This is a nail clipper's moving jaw and also the spring that reopens it. Heights are from the top face of the straight lower jaw, lengths from the post's axis.

The lower edge is 2 mm up: concave, radius 25 mm, chord 12 mm, its middle 6.7 mm ahead. Nails are up to 1.5 mm thick. The tail is fixed to the lower jaw and shares its 3.6 mm hole 61 mm back and its 5.4 mm end radius. A 4 mm post passes through. A lever rests on the top face, 8.5 mm up, and presses there with up to 1,400 N about 4 mm behind the axis.

The case's walls are 14.1 mm apart. From 25 to 29 mm back its rails narrow that to 11.2 mm. Over the tail it leaves 2.6 mm of height.

Cutting takes 250 N at the edge. It gets wet. Yearly need: 200,000.

One piece has to be both edge and spring, so I use stainless 420 strip, formed, hardened and ground. At 2.3 mm thick it fits the height over the tail, and its flat inner face sits 6.2 mm up at the jaw.

From 10 to 47 mm behind the post the leaf ramps down those 6.2 mm, with 20 mm bend radii. That leaves 10.4 mm of flat for a spot weld. The leaf is 13.8 mm wide at the jaw and narrows from 25 mm back to 10.8 mm, which clears the rails by 0.2 mm a side.

The lip turns down 2 mm, so the jaws open 2.2 mm. Grinding its front at 80° leaves a 38° wedge.

Closing swings the edge forward by about 2.2 × 3.1/67.7 = 0.1 mm, so it is set back by that much. The 5.2 mm post hole lets the leaf tilt; its rim may yield at 1,400 N, which needs a test.

A leaf bent only to the shape in which it sits would just touch the resting lever, which would flop about. So the bend 47 mm back is 0.7° sharper, and the free leaf stands 47 × tan 0.7° = 0.6 mm higher at the post. It is pressed down while the lever is pinned to the post, then presses on the lever with about 15 N and keeps it where it is left. The model has the jaw level, so the tail slants by that 0.7° until it is welded down.

The model, in FreeCAD:

```python
"""Upper leaf, free. The post's axis is x = y = 0, the edge points to +y, and z = 0 is the inner face at the jaw, which the lever holds 6.2 above the lower jaw's top face."""

from math import atan2, cos, radians, sin, sqrt, tan
import FreeCAD as App
import Part
from FreeCAD import Vector

LEAF_T = 2.3  # 520 MPa at the knee while a fingernail is cut
LEAF_W, LEAF_EDGE_R, EDGE_W, EDGE_R = 13.8, 0.5, 12, 25  # the outer face is polished round along its sides
EDGE_Y, SHOULDER_Y = 6.7, 4.3  # middle of the concave edge; where the jaw reaches its full width
SWING = 0.1  # the upper edge stands back by as much as it moves ahead when the jaws shut
UPPER_NECK = -25
NECK_L = 4
NECK_R = 3
TAIL_Y, TAIL_R, TAIL_HOLE = -61, 5.4, 3.6  # the hole pilots the leaves in the welder and takes the case's pip
BEVEL, WEDGE = 80, 38  # the ground front face from the plane of the leaf, and from the lip's inner face
LIP_ANGLE, LIP_R, LIP_H = BEVEL - WEDGE, 2 * LEAF_T, 2
LAND = 0.05  # what is left of the flat that levels the lip; the edges meet on it along their whole length
JAW_GAP = 2.2
RAMP_FRONT, RAMP_REAR, RAMP_R = -10, -47, 20  # the upper leaf falls to the lower one, and leaves 10.4 flat for the weld
RAMP_FREE = 0.7  # degrees that the rear bend is sharper than the leaf sits, for about 15 N on the resting lever
RAMP_H = 2 * LIP_H + JAW_GAP
TRIM = 2  # stock round a formed leaf
UPPER_HOLE = 5.2
EDGE_CENTRE = EDGE_Y + EDGE_R
CORNER_Y = EDGE_CENTRE - sqrt(EDGE_R**2 - (EDGE_W / 2) ** 2)


def both_sides(points):
    """A closed outline from the points of its +x side."""
    return [*points, *((-x, y) for x, y in reversed(points))]


def formed_sheet(ramp, centre):
    """A leaf before it is trimmed: inner face on z = 0, lip turned down along the arc of the edge, about that centre."""
    lip = radians(LIP_ANGLE)
    reach = LIP_R * sin(lip) + (LIP_H - LIP_R * (1 - cos(lip))) / tan(lip) + LAND
    bend = EDGE_R + reach

    def on_bend(radius, angle):
        """A point of the bend, by its angle from the flat."""
        return Vector(0, centre + bend - radius * sin(angle), radius * cos(angle) - LIP_R)

    inner = [on_bend(LIP_R, angle) for angle in (0, lip / 2, lip)]
    outer = [on_bend(LIP_R + LEAF_T, angle) for angle in (lip, lip / 2, 0)]
    tip = Vector(0, -2 * TRIM * cos(lip), -2 * TRIM * sin(lip))
    rim_y = 2 * centre + TRIM
    profile = Part.Wire([
        Part.Arc(*inner).toShape(),
        *Part.makePolygon([inner[-1], inner[-1] + tip, outer[0] + tip, outer[0]]).Edges,
        Part.Arc(*outer).toShape(),
        *Part.makePolygon([outer[-1], Vector(0, rim_y, LEAF_T), Vector(0, rim_y, 0), inner[0]]).Edges,
    ])
    jaw = Part.Face(profile).revolve(Vector(0, centre, 0), Vector(0, 0, 1), 360)

    end = TAIL_Y - TAIL_R - 2 * TRIM
    width = LEAF_W + 4 * TRIM
    mitre = LEAF_T * tan(atan2(ramp, RAMP_FRONT - RAMP_REAR) / 2)
    rise = (RAMP_REAR - end) * tan(radians(RAMP_FREE))  # of the free tail toward its end, while the jaw is level
    side = [
        (0, 0), (RAMP_FRONT, 0), (RAMP_REAR, -ramp), (end, rise - ramp),
        (end, LEAF_T + rise - ramp), (RAMP_REAR - mitre, LEAF_T - ramp), (RAMP_FRONT - mitre, LEAF_T), (0, LEAF_T),
        (0, 0),
    ]
    strip = Part.Face(Part.makePolygon([Vector(-width / 2, y, z) for y, z in side])).extrude(Vector(width, 0, 0))
    for y, z, radius in [
        (RAMP_FRONT, 0, RAMP_R),
        (RAMP_FRONT - mitre, LEAF_T, RAMP_R + LEAF_T),
        (RAMP_REAR, -ramp, RAMP_R),
        (RAMP_REAR - mitre, LEAF_T - ramp, RAMP_R - LEAF_T),
    ]:
        knee = min(strip.Edges, key=lambda edge: edge.CenterOfMass.distanceToPoint(Vector(0, y, z)))
        strip = strip.makeFillet(radius, [knee])
    return jaw.fuse(strip)


def upright(diameter, y):
    """A cylinder through the whole height of the leaf, for a hole on its centre line."""
    return Part.makeCylinder(diameter / 2, 4 * RAMP_H, Vector(0, y, -2 * RAMP_H))


centre = EDGE_CENTRE - SWING
neck = UPPER_NECK
post_hole = UPPER_HOLE

outline = [
    Vector(x, y, -2 * RAMP_H)
    for x, y in both_sides([(TAIL_R, TAIL_Y), (TAIL_R, neck - NECK_L), (LEAF_W / 2, neck), (LEAF_W / 2, SHOULDER_Y),
                            (EDGE_W / 2, CORNER_Y), (EDGE_W / 2, CORNER_Y + TRIM)])
]
tail = Part.Arc(outline[-1], Vector(0, TAIL_Y - TAIL_R, -2 * RAMP_H), outline[0]).toShape()
plan = Part.Face(Part.Wire([*Part.makePolygon(outline).Edges, tail])).extrude(Vector(0, 0, 4 * RAMP_H))
neck_edges = [
    edge for edge in plan.Edges
    if abs(edge.CenterOfMass.z) < 1 and neck - NECK_L - 1 < edge.CenterOfMass.y < neck + 1
]
plan = plan.makeFillet(NECK_R, neck_edges)

# the ground land and front face
front = EDGE_R + RAMP_H / tan(radians(BEVEL))
ground_land = Part.makeCylinder(front, RAMP_H, Vector(0, centre, -LIP_H - RAMP_H))
ground_front = Part.makeCone(EDGE_R, front, RAMP_H, Vector(0, centre, -LIP_H))

part = formed_sheet(RAMP_H, centre).common(plan).removeSplitter()
part = part.cut(ground_land).cut(ground_front)
part = part.cut(upright(post_hole, 0))


def faces_up(face):
    """Whether the middle of a face looks to +z."""
    u0, u1, v0, v1 = face.ParameterRange
    return face.normalAt((u0 + u1) / 2, (v0 + v1) / 2).z > 0.5


# the rim of the outer face, behind the shoulders
outer = [edge for face in part.Faces if faces_up(face) for edge in face.Edges]
rim = [
    edge for edge in outer
    if sum(edge.isSame(other) for other in outer) == 1 and edge.CenterOfMass.y < SHOULDER_Y
]
part = part.makeFillet(LEAF_EDGE_R, rim)

result = part.cut(upright(TAIL_HOLE, TAIL_Y))
Part.show(result)
```
